Under the deck of a classroom robot car hangs a flat battery holder with four AA cells, 105 g in all. It is 58 mm from end to end and 15 mm deep, and opens downwards so that the cells can be changed in place. Measured from a cross-shaped hole in the deck's underside (7.64 mm tip to tip, 3.3 mm arms, 3.175 mm plate), the holder's back is 9 mm down, its ends are 29 mm to either side, and its middle is 6.9 mm off in the other direction. The deck's edges are 34.3 mm out. A drop jerks the pack down with 21 N, and it must stay in. 500 cars a year, one each.

One deck hole carries the pack, so the mount is a C-shaped yoke that hooks under both ends of the holder and leaves the cells open. It is laser-cut from 3.175 mm acetal.

Sloped barbs that let go with a firm hand pull could slip out at 21 N. These are square, 0.3 mm high, and release only when the tips are pinched. They leave 0.4 mm of play.

The legs are 3 mm thick, with 2.3 mm hooks. The bar is 4.3 mm deep and thickens to 9 mm at the middle, where the prongs' slot takes 4 mm. With 10.5 N on each hook, 28 mm out, the remaining 5 mm sees about 10.5 x 28/(3.175 x 5²/6) = 22 MPa.

A pad on each leg squeezes the holder by 0.15 mm. The off-centre weight turns the holder with about 7 N mm at rest and 21 x 6.9 = 145 N mm in a drop. That is too much for friction on such small pads, so the holder tips until it wedges between bar and hooks. Across the 3.175 mm sheet, each hook then takes up to 21 x (6.9 + 1.6)/3.175/2 = 28 N. The extra 18 N returns to the bar's end close by, so the 22 MPa at the middle stands. The leg, 2.6 mm beside the load, sees about 28 x 2.6/(3.175 x 3²/6) + 28/(3.175 x 3) = 18 MPa, and 28 x 1.6/(3 x 3.175²/6) = 9 MPa more from the load at the sheet's edge. Whether the tipped holder stays on its hooks in a drop needs a test.

The part in OpenSCAD (millimetres):

```openscad
// AA mount. Hangs from the deck at y = 0 on square barbs, which the pack can't jerk out; its legs hook under the holder's ends, and their pads are drawn into the walls that they squeeze.

$fn = 96;
EPS = 0.01;

T = 3.175; // every plate, beam and clip
PRONG_W = 7.63;
PRONG_L = 5.25;
PRONG_ROOT_R = 1.98;
ROOT_DEEP = 4;
LEAD_ANGLE = 17.5; // the barb's lead-in
CATCH = 0.4; // the barb catches past the plate, so that it takes thick sheet
SQUARE_BARB = 0.3; // on a mount that goes in once
BARB_AT = T + CATCH;
PRONG_TAPER = (PRONG_L - BARB_AT) * tan(LEAD_ANGLE);
SLIP = 0.1; // play at each side of a part that slides in
H_W = 11;
AA_W = 58;
AA_H = 15;
AA_DROP = 9;
AA_BAR = 4.3;
AA_LEG = 3;
AA_HOOK = 2.3;
AA_KNOB = 4.4;
AA_PAD = 0.15; // each leg is sprung out by its pad
AA_PAD_H = 4.5;
CORNER_R = 2.2;

inner = AA_W / 2 + SLIP;
pad = AA_W / 2 - AA_PAD;
bar = AA_BAR - AA_DROP;
outer = inner + AA_LEG;
hook = -AA_DROP - AA_H;

// A closed outline from its right half.
function mirrored(half) =
    concat(half, [for (i = [len(half) - 1:-1:0]) [-half[i].x, half[i].y]]);

// A quarter turn about (x, y), counterclockwise from the angle start.
function quarter(x, y, r, start) =
    let (steps = $fn / 4)
    [for (i = [0:steps]) let (a = start + 90 * i / steps) [x + r * cos(a), y + r * sin(a)]];

module yoke() {
    polygon(mirrored(concat(
        [
            [inner, -AA_DROP],
            [inner, -AA_DROP - 1],
            [pad, -AA_DROP - 2],
            [pad, -AA_DROP - AA_PAD_H],
            [inner, -AA_DROP - AA_PAD_H - 1],
            [inner, hook],
            [inner - AA_HOOK, hook]
        ],
        quarter(inner - AA_HOOK + CORNER_R, hook - AA_KNOB + CORNER_R, CORNER_R, 180),
        quarter(outer - CORNER_R, hook - AA_KNOB + CORNER_R, CORNER_R, 270),
        quarter(outer - CORNER_R, bar - CORNER_R, CORNER_R, 0),
        [[H_W, bar], [H_W / 2, 0]]
    )));
}

// Square barbs let go only when the tips are pinched.
module prongs() {
    edge = PRONG_W / 2;
    polygon(mirrored([
        [edge, -EPS],
        [edge, BARB_AT],
        [edge + SQUARE_BARB, BARB_AT],
        [edge + SQUARE_BARB - PRONG_TAPER, PRONG_L]
    ]));
}

// The slot that parts the prongs, rounded at both ends.
module prong_root() {
    translate([0, PRONG_L - ROOT_DEEP])
        hull()
            for (side = [-1, 1])
                translate([0, side * (PRONG_L - PRONG_ROOT_R)])
                    circle(r = PRONG_ROOT_R);
}

linear_extrude(height = T, center = true)
    difference() {
        union() {
            yoke();
            prongs();
        }
        prong_root();
    }
```
